Behind the smoked front panel of a home medical device, 47 small lights sit on a circuit board, and this part must keep each one's light out of its neighbours' windows, which are 3.8 x 1.3 mm. From the panel's centre, on the board's top face, the lights form four seven-segment digits at x ±6.5 and ±18.3, y 18.4 (segments 3.2 mm to each side and 5.4 mm above and below), an upright colon at x 0 (2.7 mm above and below the digits' middle), nine marks at 5.6° steps on a 58.5 mm radius about (0, 51.5), three upright ones at y 30.8, 3.6 mm apart around x 17.5, two upright ones at x 32.3, y 14.4 and 22.4, and three level ones at y 5.8, x 0 and ±10. The panel lies 6 mm above the board, which is 1.6 mm thick and offers 2.5 mm holes at (−22, 30) and (32, −5); the shell leaves an opening of 64.4 x 46.4 mm around (5, 12), and 30,000 are needed a year.

Stray light is stopped only if each light has a closed well from board to panel. I mould all 47 in one piece of black ABS.

- **Plate:** 64 x 46 mm and 1.3 mm thick, just under the panel. It joins the wells and blocks light between them.
- **Wells:** they run down to the board with walls of about 1.1 mm, and taper by 0.6° so the core's blades pull out.
- **Height:** 5.8 mm in the 6 mm gap. The 0.2 mm of play keeps the mask from lifting the panel.
- **Thick spots:** the middles of the digits would be solid, so each has two 2 mm hollows against sink marks.
- **Location:** two 2.3 mm pegs enter the board's holes. Lights and wells are then both placed from the board. Chamfered tips lead the pegs in.

No screw or clip is needed, since board and panel shut the mask in.

The part in CadQuery (millimetres):

```python
"""Light mask."""

import math
import cadquery as cq

RIB_DRAFT = 0.6
DIGITS_X, DIGITS_Y, SEGMENT_X, SEGMENT_Y, LIGHT_W = (-18.3, -6.5, 6.5, 18.3), 18.4, 3.2, 5.4, 1.3
SEGMENTS = [(0, SEGMENT_Y, 0), (SEGMENT_X, SEGMENT_Y / 2, 90), (SEGMENT_X, -SEGMENT_Y / 2, 90), (0, -SEGMENT_Y, 0),
            (-SEGMENT_X, -SEGMENT_Y / 2, 90), (-SEGMENT_X, SEGMENT_Y / 2, 90), (0, 0, 0)]
LEVEL_CENTRE_Y, LEVEL_R, LEVEL_STEP = 51.5, 58.5, 5.6
DIGIT_LIGHTS = [[(x + dx, DIGITS_Y + dy, turn) for dx, dy, turn in SEGMENTS] for x in DIGITS_X]
COLON_LIGHTS = [(0, DIGITS_Y + dy, 90) for dy in (-2.7, 2.7)]
LEVEL_LIGHTS = [(LEVEL_R * math.sin(a := math.radians(k * LEVEL_STEP)), LEVEL_CENTRE_Y - LEVEL_R * math.cos(a), k * LEVEL_STEP) for k in range(-4, 5)]
CHARGE_LIGHTS = [(17.5 + 3.6 * k, 30.8, 90) for k in (-1, 0, 1)]
STATE_LIGHTS = [(32.3, DIGITS_Y + dy, 90) for dy in (-4, 4)] + [(x, 5.8, 0) for x in (-10, 0, 10)]  # run, pause, three modes
LIGHTS = [*sum(DIGIT_LIGHTS, []), *COLON_LIGHTS, *LEVEL_LIGHTS, *CHARGE_LIGHTS, *STATE_LIGHTS]
LIGHT_L = 3.8
MASK_CENTRE, MASK_W, MASK_D, MASK_H, MASK_T = (5, 12), 64, 46, 6, 1.5
MASK_PEGS, PEG_D, MASK_PLAY = [(-22, 30), (32, -5)], 2.5, 0.2
BOARD_T = 1.6


def post(d, z0, z1, places, draft=RIB_DRAFT):
    """Round posts or holes that are d across at z1 and widen toward z0."""
    wide = d + 2 * abs(z1 - z0) * math.tan(math.radians(draft))
    return (cq.Workplane("XY", origin=(0, 0, z0))
            .pushPoints(places).circle(wide / 2).extrude(z1 - z0, taper=draft))


def light_windows(lights, z, margin=0):
    return (cq.Workplane("XY", origin=(0, 0, z))
            .pushPoints([cq.Location((x, y, 0), (0, 0, 1), turn) for x, y, turn in lights])
            .slot2D(LIGHT_L + 2 * margin, LIGHT_W + 2 * margin))


def rounded_rib(w, h, r, places):
    """Ribs with round corners that hang from the plate and narrow downward."""
    return (cq.Workplane("XY", origin=(0, 0, under))
            .pushPoints(places).rect(w - 2 * r, h - 2 * r).offset2D(r).extrude(-under, taper=1))


def level_point(r, degrees):
    a = math.radians(degrees)
    return r * math.sin(a), LEVEL_CENTRE_Y - r * math.cos(a)


under = MASK_H - MASK_T
digit_w, digit_h = 2 * SEGMENT_X + LIGHT_W + 2.4, 2 * SEGMENT_Y + LIGHT_W + 2.4

level_end = 4.3 * LEVEL_STEP
level_outer, level_inner = LEVEL_R + (LIGHT_W + 2.5) / 2, LEVEL_R - (LIGHT_W + 2.5) / 2
level_rib = (
    cq.Workplane("XY", origin=(0, 0, under))
    .moveTo(*level_point(level_outer, -level_end))
    .threePointArc(level_point(level_outer, 0), level_point(level_outer, level_end))
    .tangentArcPoint(level_point(level_inner, level_end), relative=False)
    .threePointArc(level_point(level_inner, 0), level_point(level_inner, -level_end))
    .tangentArcPoint(level_point(level_outer, -level_end), relative=False)
    .close()
    .extrude(-under, taper=1)
)

part = (
    cq.Workplane("XY", origin=(*MASK_CENTRE, under))
    .box(MASK_W, MASK_D, MASK_T - MASK_PLAY, centered=(True, True, False))
    .edges("|Z").fillet(3)
    .union(rounded_rib(digit_w, digit_h, 2.5, [(DIGITS_X[0], DIGITS_Y), (DIGITS_X[-1], DIGITS_Y)]))
    .union(rounded_rib(2 * DIGITS_X[2] + digit_w, digit_h, 2.5, [(0, DIGITS_Y)]))
    .union(rounded_rib(11, LIGHT_L + 2.4, 1.5, [CHARGE_LIGHTS[1][:2]]))
    .union(light_windows(STATE_LIGHTS, under, 1.2).extrude(-under, taper=1))
    .union(level_rib)
    .cut(light_windows(LIGHTS, MASK_H, 0.08).extrude(-MASK_H, taper=RIB_DRAFT))
    .cut(post(2, 0, under, [(x, DIGITS_Y + side * SEGMENT_Y / 2) for x in DIGITS_X for side in (-1, 1)]))
    .union(post(3.6, under, 0, MASK_PEGS))
    .union(cq.Workplane("XY").pushPoints(MASK_PEGS).circle((PEG_D - MASK_PLAY) / 2).extrude(-(BOARD_T + 0.6)))
    .faces("<Z").edges().chamfer(0.4)
)

result = part
```
